A 50 W servo motor needs its shaft. Stations are in millimetres from the mounting face, positive toward the machine.

- 25: output end, 8 mm h6, plain, for a clamp coupling
- 6.5 to 1.5: lip seal for 8 mm
- 0 to −6: front bearing, 8 mm bore, which must hold the shaft both ways. Ahead of it, 1.5 mm of length is free inside a 15.5 mm bore
- −10.5 to −31: rotor core, 9 mm bore, with a key 1.96 mm wide and 0.6 mm high; it goes on from the rear
- −33 to −38: rear bearing, 6 mm bore, then a 6.6 mm passage to −42.2
- −42.8: encoder hub's stop; its 5 mm bore runs rearwards, with an M2 set screw at −46.2
- −49: a magnet in the hub begins

The output end sees 60 N across, 40 N along and 0.48 N m, at up to 5,000 rpm. The encoder's gaps depend on the shoulders. 12,000 a year.

Core, rear bearing and hub all go on from the rear, so the diameters fall that way: 9, 7.5, 6 and 5 mm. A 10.5 mm collar between −6 and −10.5 stops the front bearing on one side and the core on the other.

A circlip groove at station 0 holds the bearing against the collar, so thrust is taken both ways. The groove leaves 7.6 mm. Bending there is 60 N × 25 mm / 43 mm³ = 35 MPa, which C45 carries easily.

The shaft is turned, then ground between centres. The journals are j5 for a light press in the bearings, with undercuts 0.15 mm deep at their shoulders. The output end is induction-hardened against wear by the seal.

The keyway is 2 mm wide and 0.7 mm deep. It flares to 2.8 mm at the rear, so the core's keys find it. A flat 0.4 mm deep takes the set screw, and keeps its burr below the hub's bore.

CAD program (CadQuery, mm):

```python
"""Shaft."""

from math import radians, tan
import cadquery as cq

Z_STACK = -12
Z_REAR_BEARING = -33
Z_HUB = -42.8
LEAD_IN = 0.3
FRONT_BEARING = (8, 19, 6)  # 698: bore, outside, width
REAR_BEARING = (6, 15, 5)  # 696: bore, outside, width
SHEET, SHEETS = 0.35, 50
STACK = SHEET * SHEETS
GLUE = 0.04  # play of a bonded seat
CORE_BORE = 9
KEY_W = 2
KEYWAY_DEPTH = 0.7
KEYWAY_FLARE = 0.4
KEYWAY_FLARE_L = 1
BALANCE_T = 1.5
SHAFT_D, SHAFT_OUT, SHAFT_CHAMFER, CENTRE_HOLE = 8, 25, 0.5, 2
JOURNAL_OVER = 0.002
H6_UNDER = 0.004
SNAP_GROOVE_D = 7.6
SNAP_GROOVE_W = 0.9
COLLAR_D, REAR_SHOULDER_D, TAIL_D, Z_TAIL = 10.5, 7.5, 5, -49
UNDERCUT_W, UNDERCUT_DEPTH = SNAP_GROOVE_W, 0.15
FLAT_DEPTH = 0.4
FLAT_L = 3
Z_SET_SCREW = -46.2
Z_STACK_END = Z_STACK - STACK
Z_CORE_SEAT = Z_STACK + BALANCE_T
Z_KEYWAY = Z_CORE_SEAT - 0.4
Z_CORE_SEAT_END = Z_STACK_END - BALANCE_T - 0.5


SHAFT_SEATS = {
    "end": SHAFT_D - H6_UNDER, "front": FRONT_BEARING[0] + JOURNAL_OVER, "core": CORE_BORE - GLUE,
    "rear": REAR_BEARING[0] + JOURNAL_OVER, "tail": TAIL_D - 0.01}


def shaft_outline():
    """(radius, z) of the finished shaft, from the output end to the tail."""
    end_r, front_r, core_r, rear_r, tail_r = (d / 2 for d in SHAFT_SEATS.values())
    collar_r, shoulder_r = COLLAR_D / 2, REAR_SHOULDER_D / 2
    collar, c, w, u = -FRONT_BEARING[2], LEAD_IN, UNDERCUT_W, UNDERCUT_DEPTH
    return [
        (end_r - SHAFT_CHAMFER, SHAFT_OUT), (end_r, SHAFT_OUT - SHAFT_CHAMFER), (end_r, SNAP_GROOVE_W), (SNAP_GROOVE_D / 2, SNAP_GROOVE_W),
        (SNAP_GROOVE_D / 2, 0), (front_r, 0), (front_r, collar + w), (front_r - u, collar + w), (front_r - u, collar),
        (collar_r - c, collar), (collar_r, collar - c), (collar_r, Z_CORE_SEAT), (core_r, Z_CORE_SEAT),
        (core_r, Z_CORE_SEAT_END + c), (core_r - c, Z_CORE_SEAT_END), (shoulder_r, Z_CORE_SEAT_END), (shoulder_r, Z_REAR_BEARING),
        (rear_r - u, Z_REAR_BEARING), (rear_r - u, Z_REAR_BEARING - w), (rear_r, Z_REAR_BEARING - w), (rear_r, Z_HUB + c / 2), (rear_r - c / 2, Z_HUB),
        (tail_r, Z_HUB), (tail_r, Z_TAIL + c), (tail_r - c, Z_TAIL)]


centre_r, centre_depth = CENTRE_HOLE / 2, CENTRE_HOLE / 2 / tan(radians(30))
shaft = (
    cq.Workplane("XZ")
    .polyline([(0, SHAFT_OUT - centre_depth), (centre_r, SHAFT_OUT), *shaft_outline(), (centre_r, Z_TAIL), (0, Z_TAIL + centre_depth)])
    .close()
    .revolve(360, (0, 0, 0), (0, 1, 0))
)

keyway_l = Z_CORE_SEAT - Z_CORE_SEAT_END + KEY_W
keyway = (
    cq.Workplane("XZ")
    .workplane(offset=KEYWAY_DEPTH - CORE_BORE / 2)
    .pushPoints([(0, Z_KEYWAY - keyway_l / 2)])
    .slot2D(keyway_l, KEY_W, 90)
    .extrude(-KEY_W)
)
flare = (
    cq.Workplane("XZ")
    .workplane(offset=KEYWAY_DEPTH - CORE_BORE / 2)
    .polyline([
        (KEY_W / 2 + KEYWAY_FLARE, Z_CORE_SEAT_END), (KEY_W / 2, Z_CORE_SEAT_END + KEYWAY_FLARE_L),
        (-KEY_W / 2, Z_CORE_SEAT_END + KEYWAY_FLARE_L), (-KEY_W / 2 - KEYWAY_FLARE, Z_CORE_SEAT_END)])
    .close()
    .extrude(-KEY_W)
)
flat = (
    cq.Workplane("XY")
    .box(TAIL_D, 1, FLAT_L, centered=(True, False, True))
    .translate((0, TAIL_D / 2 - FLAT_DEPTH, Z_SET_SCREW))
)

result = shaft.cut(keyway.union(flare)).cut(flat)
```
